Each column of a milling machine's bridge is an upright steel plate, 18 mm thick and 228 mm wide at its shoulder, with a level top plate that reaches 131 mm outward from its outer face. A pair of these parts, centred 40 mm either side of the column's middle, must stop the upright bending sideways under 250 N of cutting force and hold up the top plate. The upright begins 433.5 mm below the top plate; the lowest 182 mm of that height is backed by the machine's base, and cables rise between the two through a 50 mm passage. The year's need is 120.

Sideways, the 18 mm upright alone has only 228 x 18³/12 = 0.11 million mm⁴. Depth is what it lacks, so each gusset stands on edge, 127 mm deep and 10 mm thick. Two of them with the upright make about 11.8 million mm⁴, a hundred times as much.

The full depth runs from the top down to 218 mm below it, so the top plate is supported to within 4 mm of its outer edge. From there it tapers to a 25 mm toe, and is still about 110 mm deep where the base takes over. A blunt toe gives the weld somewhere to end; a sharp one would burn away.

With 10 mm thickness, the pair leaves 70 mm between faces for the cables. The outline is laser-cut from S235 plate and needs no bend or hole.

The part in CadQuery (millimetres):

```python
"""Column gusset, drawn flat: x runs outward from the upright's outer face, y up from the toe, which lies 413.5 below the top plate."""

import cadquery as cq

STOCK, COLUMN_STOCK = 3.5, 2  # milled and ground off the seats after welding and stress relief
BASE_W = 1120
SEAT_T = 15 - COLUMN_STOCK
COLUMN_T = 20 - COLUMN_STOCK
COLUMN_X = BASE_W / 2 + SEAT_T
FOOT_TOP = 735
GUSSET_T = 10
GUSSET_X = 718
GUSSET_Z = 540
GUSSET_TOE = 25
CROWN_T = 12 - COLUMN_STOCK
BEAM_FOOT_T = 15 - STOCK
BEAM_Z = 975
TAPER_TOP = BEAM_Z - BEAM_FOOT_T
CROWN_Z = TAPER_TOP - CROWN_T


def make_column_gusset():
    reach, knee, top = GUSSET_X - COLUMN_X - COLUMN_T, FOOT_TOP - GUSSET_Z, CROWN_Z - GUSSET_Z
    return (
        cq.Workplane("XY")
        .polyline([(0, 0), (GUSSET_TOE, 0), (reach, knee), (reach, top), (0, top)])
        .close()
        .extrude(GUSSET_T / 2, both=True)
    )


result = make_column_gusset()
```
